Design the housing of a carboy's gravity tap. Its valve axis is vertical; heights are from the inlet's axis, which is 35 mm above the bench.

- **Inlet:** a 1-1/8-12 male boss, 17.3 mm long from its stop shoulder to its end. The shoulder is 56.5 mm from the valve axis. The boss is welded to the carboy on a mandrel that has the tap's thread and stop, so that the outlet ends pointing down. A silicone ring, 26.6 × 18.5 × 4 mm, is squeezed to 3.2 mm at the boss's end.
- **Valve:** a bonnet screws in from above (3/4-16, seated at +20), with a 17.1 mm nose. It clamps a silicone cup's rim on a ledge at +6. The cup's 8.6 mm tip shuts at −10, with 7.5 N.
- **Outlet, downward and above bench level:** 5/8 and 3/4 in bore hose, and a female luer to ISO 80369-7 with room for a lock collar.

Users screw it on at 2 N·m. It is wetted, and autoclaved at 121 °C. We build 20,000 yearly.

PP suits reagents and the autoclave. One injection moulding holds inlet, seat and outlet at fixed distances; the socket's core unscrews, and the barrel is tapped afterwards.

The socket is 20.5 mm deep, so the ring is at 3.2 mm when the rim meets the boss's shoulder. A 2.4 mm recess holds the ring. A hexagon 31.8 mm across flats turns the part, but leaves only 1.6 mm over the thread.

The seat is a raised, rounded ring with a 5 mm bore: on about 6 mm diameter, 7.5 N gives 0.4 N/mm.

Barbs of 17.8 and 21.2 mm are 11 to 12% over the hoses' bores, each with a 22° lead-in. Between them and the luer's 6.6 mm hub, an open ring 10.8 mm across gives a lock collar room and drains down; there are no lugs, so only the taper holds it. The luer, 4.28 mm at 6% taper, is the only way out, so nothing leaks beside a luer line; it also limits flow into a hose.

CAD program (CadQuery, mm):

```python
"""Spigot body. Z runs up the valve's axis from the bench, so the inlet's axis is at 35; the inlet points to +X."""

from math import cos, radians, tan
import cadquery as cq

INLET_Z = 35
OUTLET_Z = 10.5
BARREL_TOP = 55
BARREL_D = 24.4
SOCKET_END, FLANGE_D, FLANGE_T, HEX_END, HEX_CORNERS = 56.5, 35, 2, 33, 34
HEX_FLATS = 31.8  # leaves a wall round the thread
STEP_D, STEP_END, PIPE_D = 25.5, 21.5, 15
BARB_SMALL, BARB_SMALL_Z, BARB_LARGE, BARB_LARGE_Z = 17.8, 14, 21.2, 20.5
BARB_RISE, BARB_LEAD, BARB_LAND, TIP_D, GROOVE_D, WAIST_D = 1.1, 22, 0.3, 13, 14.6, 17.6
LUER_D, LUER_TAPER, LUER_DEEP, LUER_LEAD, LUER_HUB = 4.28, 0.06, 8, 0.5, 6.6  # female luer, ISO 80369-7; it is the only outlet, so a luer line takes the whole flow
COLLAR_ROOM = 10.8  # clears a luer-lock collar all round the hub, and drains downward
BOSS_D = 28.6
SOCKET_DEEP = 20.5
RECESS_D, RECESS_DEEP = 26.2, 2.4  # the seal's seat, inside the thread's crests
BONNET_THREAD = 19.05
BONNET_THREAD_END = 48.5
NOSE_D = 17.3
LEDGE_Z, CHAMBER_D, SEAT_Z, SEAT_D, SEAT_BORE = 41, 14.2, 25, 7, 5


def turned(points, rounds=()):
    """A solid of revolution about Z from (radius, height) points; rounds are (point number, radius)."""
    section = cq.Sketch().polygon([*points, points[0]])
    for number, radius in rounds:
        corner = cq.selectors.NearestToPointSelector((*points[number], 0))
        section = section.reset().vertices(corner).fillet(radius)
    return cq.Workplane("XZ").placeSketch(section.reset()).revolve(360, (0, 0, 0), (0, 1, 0))


INLET = cq.Location((0, 0, INLET_Z), (0, 90, 0))


def spigot_bores():
    """The rooms in the spigot body: barrel, socket and outlet."""
    throat, floor = LUER_D - LUER_TAPER * LUER_DEEP, SOCKET_END - SOCKET_DEEP
    root = OUTLET_Z + LUER_DEEP
    barrel = turned([(0, root), (throat / 2, root), (SEAT_BORE / 2, SEAT_Z), (SEAT_D / 2, SEAT_Z), (SEAT_D / 2 + 0.6, SEAT_Z - 0.8),
                     (CHAMBER_D / 2 - 0.8, SEAT_Z - 0.8), (CHAMBER_D / 2, LEDGE_Z), (NOSE_D / 2, LEDGE_Z), (NOSE_D / 2 + 0.1, BONNET_THREAD_END - 0.5),
                     (BONNET_THREAD / 2, BONNET_THREAD_END - 0.5), (BONNET_THREAD / 2, BARREL_TOP), (0, BARREL_TOP)], [(2, 0.5), (3, 0.5), (5, 1)])
    socket = turned([(0, 0), (PIPE_D / 2 - 3, 0), (PIPE_D / 2 - 2.6, STEP_END + 3), (STEP_D / 2 - 3.2, STEP_END + 3), (STEP_D / 2 - 3, floor),
                     (RECESS_D / 2, floor), (RECESS_D / 2, floor + RECESS_DEEP), (BOSS_D / 2, floor + RECESS_DEEP), (BOSS_D / 2, SOCKET_END), (0, SOCKET_END)], [(2, 1), (3, 1)])
    luer = turned([(0, OUTLET_Z), ((LUER_D + LUER_LEAD) / 2, OUTLET_Z), ((LUER_D - LUER_TAPER * LUER_LEAD) / 2, OUTLET_Z + LUER_LEAD), (throat / 2, root), (0, root)])
    collar = turned([(LUER_HUB / 2 - 0.1, OUTLET_Z), (COLLAR_ROOM / 2, OUTLET_Z), (COLLAR_ROOM / 2 - 0.1, root), (LUER_HUB / 2, root)], [(2, 0.9), (3, 0.9)])
    return barrel, socket.val().moved(INLET), luer, collar


def hose_barb(crest, z):
    """Profile points of a barb: a lead-in from under the hose's bore, a land and a back edge."""
    foot = crest / 2 - BARB_RISE
    return [(foot, z - BARB_RISE / tan(radians(BARB_LEAD))), (crest / 2, z), (crest / 2, z + BARB_LAND), (foot, z + BARB_LAND + BARB_RISE / 2)]


# Barrel and its two barbs
spigot = turned([(0, OUTLET_Z), (TIP_D / 2, OUTLET_Z), *hose_barb(BARB_SMALL, BARB_SMALL_Z), (GROOVE_D / 2, 17), *hose_barb(BARB_LARGE, BARB_LARGE_Z),
                 (WAIST_D / 2, 23.5), (10.2, 30), (BARREL_D / 2, 47), (BARREL_D / 2, BARREL_TOP), (0, BARREL_TOP)],
                [(2, 1), (5, 0.8), (6, 0.5), (7, 1), (10, 0.8), (11, 3), (12, 30), (13, 80), (14, 0.6)]).rotate((0, 0, 0), (0, 0, 1), 180)

# Pipe, step, hexagon and flange
pipe = turned([(0, 0), (PIPE_D / 2, 0), (PIPE_D / 2, STEP_END - 0.2), (STEP_D / 2, STEP_END + 0.2), (STEP_D / 2, HEX_END), (HEX_FLATS / 2 - 0.5, HEX_END + 1), (HEX_FLATS / 2 - 0.5, SOCKET_END - FLANGE_T - 0.3),
               (FLANGE_D / 2, SOCKET_END - FLANGE_T), (FLANGE_D / 2, SOCKET_END), (0, SOCKET_END)], [(2, 1), (3, 0.8), (7, 0.6)])
# The fillet runs round the joint of pipe and barrel
joint = cq.selectors.BoxSelector((5, -PIPE_D, INLET_Z - 10), (13, PIPE_D, INLET_Z + 10))
spigot = spigot.union(pipe.val().moved(INLET)).edges(joint).fillet(1.5)

hexagon = turned([(0, HEX_END - 0.5), (HEX_FLATS / 2 - 0.8, HEX_END), (HEX_CORNERS / 2, HEX_END + 1), (HEX_CORNERS / 2, SOCKET_END - 1), (0, SOCKET_END - 1)])
hexagon = hexagon.intersect(cq.Workplane("XY").polygon(6, HEX_FLATS / cos(radians(30))).extrude(SOCKET_END))
spigot = spigot.union(hexagon.val().moved(INLET))

for room in spigot_bores():
    spigot = spigot.cut(room)

result = spigot
```
